- A barrel that turns crosswise in the rim of a toy's front roller, so that the paw can slip sideways when the toy steers.
- Datum: barrel's centre. The roller's axis passes 6.3 mm away, at right angles to the barrel's own.
- The roller must roll on a circle of 9 mm radius.
- Gap in the roller's hub for the barrel: 6.8 mm long. Beyond it, pin slots 1.5 mm wide and 1.55 mm deep reach 4.5 mm from the centre each way.
- A web passes 2.85 mm from the barrel's axis.
- Load: 13 N at landing, all on one barrel. The leg gives way on its click at 0.36 N m, with the roller 27 mm ahead of the shoulder.
- Runs dry, in dust.
- Twelve per toy, 1.2 million a year.

To roll evenly, the barrel's side must follow the roller's own circle. Its profile is therefore an arc that stays within about 0.02 mm of the 9 mm circle, 5.4 mm across at the waist and 4.2 at the ends. The roller's six barrels each cover 41 of their 60 degrees, so between one and the next it still dips 0.14 mm, which is little for a toy. The body is 6.4 mm long, 0.2 mm short of the gap at each end.

The pins are 1.3 mm across and 0.9 long, loose in their slots. At landing each takes 6.5 N about 0.55 mm from the body: 3.6 N mm on a section modulus of 0.216 mm³, or 17 MPa.

Acetal suits that, and slides dry with little friction. At 1.2 million a year nothing may need trimming. The mould parts at the waist, the widest place, so both ends draw without a slide. The gate is on the end of one pin, where the slot has 0.4 mm to spare for its stub.

The part in build123d (millimetres):

```python
"""Roller barrel."""

from build123d import *

ROLLER_R = 9
BARREL_AT = 6.3
BARREL_L = 6.4
BARREL_PIN = 1.3
BARREL_STUB = 0.9

half, pin_r, tip = BARREL_L / 2, BARREL_PIN / 2, BARREL_L / 2 + BARREL_STUB
end = (ROLLER_R**2 - half**2) ** 0.5 - BARREL_AT
with BuildPart() as barrel:
    with BuildSketch(Plane.XZ):
        with BuildLine():
            Polyline((end, half - 0.05), (pin_r, half), (pin_r, tip), (0, tip), (0, -tip), (pin_r, -tip), (pin_r, -half), (end, 0.05 - half))
            ThreePointArc((end, 0.05 - half), (ROLLER_R - BARREL_AT, 0), (end, half - 0.05))
        make_face()
    revolve(axis=Axis.Z)

result = barrel.part
```
